Seal between a cast cover and the machined cheek of a robot's shoulder, one on each side, 600 a year. Origin on the shoulder joint, x forward, z up.
- Edge line: tangents round circles at (0, 0) R110, (−106, −99) R27, (−110, −166) R14 and (−43, −150) R30, with a hollow R30 about (−155, −146).
- Cover ledge: from 3.5 to 11 mm inside that line, with a wall outside it. Along the bottom the wall is notched for the cheek's root, and the ledge begins at the cover's edge, 5.35 mm inside the line.
- Cheek face: begins 5.85 mm inside that line, and along the bottom 4 mm inside it.
- Cover bosses: 14 wide, running out to the wall, at the M4 screws: (−56, 80), (52, 83), (98, −5), (26, −100), (−48, −165), (−114, −152), (−104, −12).
- The closed gap is 0.5 mm.
- Coolant mist, oil, and covers that come off for service.

Oil and coolant point to NBR. It is cut by laser from 0.6 mm sheet, because 600 a year doesn't call for a press tool. Closing to 0.5 mm squeezes it by a sixth.

The band starts 4.5 mm inside the edge line, so it lies 1 mm clear of the cover's wall and can't be pinched when the cover goes on. It ends at 11 mm with the ledge. The cheek's face begins at 5.85 mm, which gives 5.15 mm of sealing width; the outer 1.35 mm of the band stands free beside the cheek. Along the bottom the cover's edge sets the width at 5.65 mm, and 0.85 mm of the band shows below it.

At each screw the band widens to the full boss, with a 4.5 mm hole. The boss then bears on rubber like the rest of the ledge, and the cover sits level. The piece is flat, so one shape turned over serves both sides.

The part in FreeCAD (millimetres):

```python
"""Shoulder cover gasket, lying flat on z = 0. x is forward, y is the brief's z, and the shoulder joint is at (150, 450)."""

import math
import FreeCAD as App
import Part
from FreeCAD import Vector

J2_AHEAD = 150
J2_HEIGHT = 450
Z = Vector(0, 0, 1)
GASKET_SHEET = 0.6
CLEAR = {3: 3.4, 4: 4.5, 5: 5.5, 6: 6.6, 8: 9, 10: 11, 12: 14}
COVER_BOSS = 7


def outline(circles, inset=0):
    """The face bounded by arcs (u, v, radius) and their tangents, anticlockwise; a negative radius is a hollow."""
    circles = [(Vector(u, v, 0), r - inset) for u, v, r in circles]
    normals = []
    for (a, ra), (b, rb) in zip(circles, circles[1:] + circles[:1]):
        length = (b - a).Length
        along, lean = (b - a) * (1 / length), (ra - rb) / length
        normals.append(along * lean + along.cross(Z) * math.sqrt(1 - lean ** 2))
    rim = []
    for k, (centre, r) in enumerate(circles):
        onward, onward_r = circles[(k + 1) % len(circles)]
        first = math.atan2(normals[k - 1].y, normals[k - 1].x)
        last = math.atan2(normals[k].y, normals[k].x)
        sweep = (last - first) % (2 * math.pi)
        if r < 0:
            sweep -= 2 * math.pi
        middle = Vector(math.cos(first + sweep / 2), math.sin(first + sweep / 2), 0)
        start, end = centre + normals[k] * r, onward + normals[k] * onward_r
        rim.append(Part.Arc(centre + normals[k - 1] * r, centre + middle * r, start).toShape())
        rim.append(Part.LineSegment(start, end).toShape())
    return Part.Face(Part.Wire(rim))


BARREL = 220
SHOULDER_OUTLINE = [(J2_AHEAD, J2_HEIGHT, BARREL / 2), (44, 351, 27), (-5, 304, -30), (40, 289, 14), (112, 305, 30)]
SHOULDER_SCREWS = [(94, 530), (202, 533), (248, 445), (176, 350), (102, 285), (36, 298), (46, 438)]
LAP_WALL = 3.5
LAND = 11
LAND_OUTLINE = [*SHOULDER_OUTLINE[:3], (40, 284, 14), (107, 300, 30)]


def wall_boss(circles, screw):
    """The outline of a screw boss that runs out into the nearest wall."""
    wall = outline(circles).OuterWire.distToShape(Part.Vertex(*screw, 0))[1][0][0]
    return [(*screw, COVER_BOSS), (wall.x, wall.y, COVER_BOSS)]


def make_gasket(edge, opening, screws):
    sheet = edge.cut(opening).extrude(Z * GASKET_SHEET)
    holes = [Part.makeCylinder(CLEAR[4] / 2, GASKET_SHEET, Vector(u, v, 0)) for u, v in screws]
    return sheet.cut(holes).removeSplitter()


opening = outline(LAND_OUTLINE, LAND).cut([outline(wall_boss(SHOULDER_OUTLINE, screw)) for screw in SHOULDER_SCREWS])

result = make_gasket(outline(LAND_OUTLINE, LAP_WALL + 1), opening, SHOULDER_SCREWS)
Part.show(result)
```
